The electronics of a delivery robot are wired through a hatch in its deck. Part of that hatch would stay open to view and to dust in the slot between base and cabin. Close that part.

Datum: centre of the deck, y toward the rear.

- Hatch: x = ±82, from y = −112 to 136.
- The cabin's waist covers everything forward of y = 62. Its underside is 10 above the deck.
- Behind the waist the base's rear shell passes over the deck, its inside 6 above it, with an opening about 66 wide along the middle. It is off whenever the cabin is.
- M4 nuts are fixed under the deck at x = ±92, y = 84 and 132.
- Cabin posts stand at x = ±148, y = 46, 20 in diameter.
- A scanner's opening begins at y = 156.
- Cables leave the hatch forward of y = 40.
- It is removed for service with the cabin off, and carries no load but a hand.
- 2,000 a year.

Nothing here asks for more than a flat lid. It is laser-cut from 2 mm 5052 aluminium, with no bends and no tool.

At 200 × 100 it spans y = 46 to 146. That laps the hatch by 18 mm on each side and 10 at the rear, and reaches 16 under the waist, so nothing dropped in the slot falls straight into the hatch. It stops short of the cables in front and of the scanner's opening behind.

Four 4.5 mm holes match the nuts, each 8 mm from the side edge. With low-headed M4 screws the whole stands about 4 above the deck, which leaves about 2 under the rear shell and more under the waist. The corners are rounded to 6 for the hands that lift it off.

CAD program (CadQuery, mm):

```python
"""Deck cover."""

import cadquery as cq

SIDES = (-1, 1)
DECK_COVER, DECK_COVER_Y, DECK_COVER_T = (200, 100), 96, 2  # closes the hatch behind the waist
DECK_COVER_SCREWS = [(s * 92, y) for y in (84, 132) for s in SIDES]
CLEAR = {3: 3.4, 4: 4.5, 5: 5.5, 6: 6.6, 8: 9}  # ISO 273 medium

cover = (
    cq.Workplane("XY")
    .center(0, DECK_COVER_Y)
    .rect(*DECK_COVER)
    .extrude(DECK_COVER_T)
    .edges("|Z")
    .fillet(6)
)
cover = cover.cut(
    cq.Workplane("XY").pushPoints(DECK_COVER_SCREWS).circle(CLEAR[4] / 2).extrude(DECK_COVER_T)
)

result = cover
```
